A gear pin in a steering servo needs its upper end held in the aluminium cover.

- Pin: hardened steel, Ø2 mm. It doesn't turn under load, but the cover must lift off it by hand. Its tip passes right through this part.
- Seat in the cover: Ø4.5 H7, 1.5 mm deep, ending at a step down to Ø4.
- A pinion turns on the pin just below. It must rub on this part and not on the cover; its end lies 0.3 mm below the seat's mouth and needs 0.1 mm of end play.
- Side load about 160 N at stall.
- Looseness here shows as play at the steering arm.
- 1,500 a year.

The pinion rubs on this part's end, so I use free-cutting brass, which runs well against hard steel in grease and turns quickly from bar.

It is 1.7 mm long. Pressed against the seat's step, it stands 0.2 mm proud, which keeps the pinion off the aluminium and leaves the 0.1 mm of end play. The outside is 4.515 to 4.523 mm, or r6, so it is 0.003 to 0.023 mm tight in the seat.

The bore is reamed to 2.01 mm, and pressing the bush in closes it by up to about 0.005 mm. The 0.005 to 0.01 mm of play that is left lets the cover lift off and adds little at the arm. At stall the pin presses on the 1.55 mm of bore behind its chamfer with 160 / (2 x 1.55) = 52 MPa, which brass bears easily. Chamfers of 0.15 mm outside start the press straight; one in the bore leads the pin in.

CAD program (CadQuery, mm):

```python
"""Post bush, drawn upside down: z = 0 rests on the seat's step, and the pin enters at the top."""

import cadquery as cq

PRESS = 0.02
POST_PIN_D = 2
PIN_FIT = 0.01
BUSH_D, BUSH_L, BUSH_EDGE = 4.5, 1.7, 0.15

bore, rim = (POST_PIN_D + PIN_FIT) / 2, (BUSH_D + PRESS) / 2
bush = (
    cq.Workplane("XY")
    .circle(rim)
    .circle(bore)
    .extrude(BUSH_L)
    .faces(">Z")
    .edges()
    .chamfer(BUSH_EDGE)
    .faces("<Z")
    .edges(cq.selectors.RadiusNthSelector(-1))
    .chamfer(BUSH_EDGE)
)

result = bush
```
